A vending machine's payment column pulls out like a tall drawer on two ball-bearing slides, one 1,240 mm above the other. This part fixes a slide to the cabinet's thin side.

- Slide: 500 mm long, 45 mm high, with holes at 40, 250 and 460 mm from its front end, on its middle line. Datum: that front end and that line.
- Screws: M4 x 4, heads on the slide's 1.5 mm wall, put in from the slide's side. The outside of the cabinet must stay smooth.
- Cabinet side: flat steel sheet, 1.21 mm.
- Between this part and its twin at the other slide stands a steel tube, 11.1 mm thick, 44.45 mm deep and 1,190 mm long, its front at the datum. It is welded to the side and to the facing edges of both parts, and stiffens the side's free front edge.
- The side's front edge is 4 mm ahead of the datum, where the cabinet is open for the drawer; the back panel is 828.8 mm behind it. The cabinet's front frame is welded to that edge above and below the opening, from 135 mm beyond each slide's middle line.
- Load: a drawer of up to 45 kg, opened 400 mm, its weight about 80 mm to the side of the slide.
- Two in each machine, 2,000 a year.

Three M4 threads decide the thickness. The cabinet side alone would give 1.21 / 0.7 = 1.7 turns, too few for a loaded drawer. The screws reach 2.5 mm past the slide's wall, or 3.6 turns, so I take 3.42 mm steel: the tips end 0.9 mm short of the side and nothing shows outside.

The drawer's sideways offset pulls at the upper slide with only 441 x 80 / 1,240 = 28 N, but the open drawer also twists the side. The strip therefore runs on past the slide to 823.8 mm, 5 mm short of the back panel, and stiffens nearly the whole depth of the sheet. It can't hold the free front edge by itself: the front frame holds that edge only above and below the opening, and the 1,190 mm of bare 1.21 mm sheet between the two strips would bow at a push. That edge needs the upright tube between the two strips. The strip is 50 mm high, which leaves 2.5 mm above and below the slide for welding.

It is a plain laser-cut strip of galvanised steel with the three holes tapped M4, welded to the side and powder coated with the cabinet, threads plugged.

The part in CadQuery (millimetres):

```python
"""Slide bearer."""

import cadquery as cq

THIN = 1.21
HEAVY = 3.42
DEPTH = 880
BACK = DEPTH - THIN
SLIDE_Y = 50
SLIDE_SCREWS = (40, 250, 460)
BEARER_W = 50

result = (
    cq.Workplane("YZ")
    .rect(BACK - SLIDE_Y - 5, BEARER_W, centered=(False, True))
    .extrude(HEAVY)
    .cut(
        cq.Workplane("YZ")
        .pushPoints([(y, 0) for y in SLIDE_SCREWS])
        .circle(4 / 2)
        .extrude(HEAVY)
    )
)
```
